In a handheld welding extruder, cold plastic rod has to be forced into the thread of a turning screw. This part surrounds the screw where that happens. The datum is the seat it stands on, at the bottom of a Ø32 bore.

- Screw: Ø17.8, two-start thread of 14 mm lead, root Ø13, up to 400 rpm.
- Rod: 4 or 5 mm, PE or PP, from the left or the right through Ø5.6 holes at 45°, whose axes cross the screw's 8 mm ahead of the seat.
- Both sizes must be pressed into the thread, and the rod must not twist.
- Ahead: a ring with a Ø20.4 bore stops the part at 40 mm. Nothing may catch on its edge.
- Against turning: two Ø3 pins stand 6 mm out of the seat, 12.5 mm above and below the axis. Allow for the screw's full peak torque, 33 Nm.
- Life 1,000 hours; 1,000 pieces a year.

At 14 mm x 400 rpm the rod slides through at 5.6 m/min, or 336 km in 1,000 hours. That calls for a hard surface: D2 tool steel, turned, hardened to 58 HRC and ground, with the grooves eroded afterwards.

The bore is 18.1 mm, 0.15 mm clear of the screw all round. Two grooves, 5.4 mm wide, lie left and right where the rods arrive. Their floors slope inward by 3.3°, so the gap to the thread's root falls from 5.5 to 3.2 mm over the 40 mm length. A 5 mm rod can enter, and even a 4 mm rod is squeezed before the end. A ridge about 0.25 mm high along each floor bites into the rod and stops it twisting. At the front the grooves reach only Ø20, inside the ring's bore.

The pin holes sit midway in the wall. At 33 Nm each pin takes 33,000 / (2 x 12.5) = 1,320 N, or 187 MPa in shear.

The part in OpenSCAD (millimetres):

```openscad
// Feed sleeve. Two grooves grow shallower and press the rod into the intake thread; a ridge in each stops it twisting.

$fn = 96;

SLIP = 0.04;  // play of a spigot
SLEEVE_X = 456;
FEED_SLEEVE_D = 32;
FEED_PIN_CIRCLE = 25;
FEED_PIN_D = 3;
FEED_PIN_DEPTH = 6;
FEED_GROOVE = [[5, -2.7], [12, -2.7], [12, -0.6], [11.7, 0], [12, 0.6], [12, 2.7], [5, 2.7]];
FEED_TAPER = 3.3;
BORE = 18;
BARREL_X = 504;
BARREL_SPIGOT = 3;
THROAT_RING = 4.8;
THROAT_PLAY = 0.2;

FEED_LENGTH = BARREL_X - BARREL_SPIGOT - THROAT_RING - THROAT_PLAY - SLEEVE_X;
FEED_BORE = BORE + 0.1;
eps = 0.01;

// Rounds the outer and inner corners of a profile.
module rounded(radius) {
    offset(r = radius) offset(r = -2 * radius) offset(delta = radius) children();
}

// Blind hole with the drill's point, upwards from z = 0.
module drilled(d, depth) {
    rotate_extrude()
        polygon([[0, -eps], [d / 2, -eps], [d / 2, depth], [0, depth + d / 2 * tan(20)]]);
}

module ring(outside, inside, length) {
    linear_extrude(length)
        difference() {
            circle(d = outside);
            circle(d = inside);
        }
}

module groove() {
    rotate([0, -FEED_TAPER, 0])
        linear_extrude(2 * (FEED_LENGTH + 2), center = true)
            rounded(0.3) polygon(FEED_GROOVE);
}

difference() {
    ring(FEED_SLEEVE_D - SLIP, FEED_BORE, FEED_LENGTH);
    for (side = [0, 180])
        rotate([0, 0, side]) groove();
    for (side = [-1, 1])
        translate([0, side * FEED_PIN_CIRCLE / 2, 0])
            drilled(FEED_PIN_D + 0.1, FEED_PIN_DEPTH + 1);
}
```
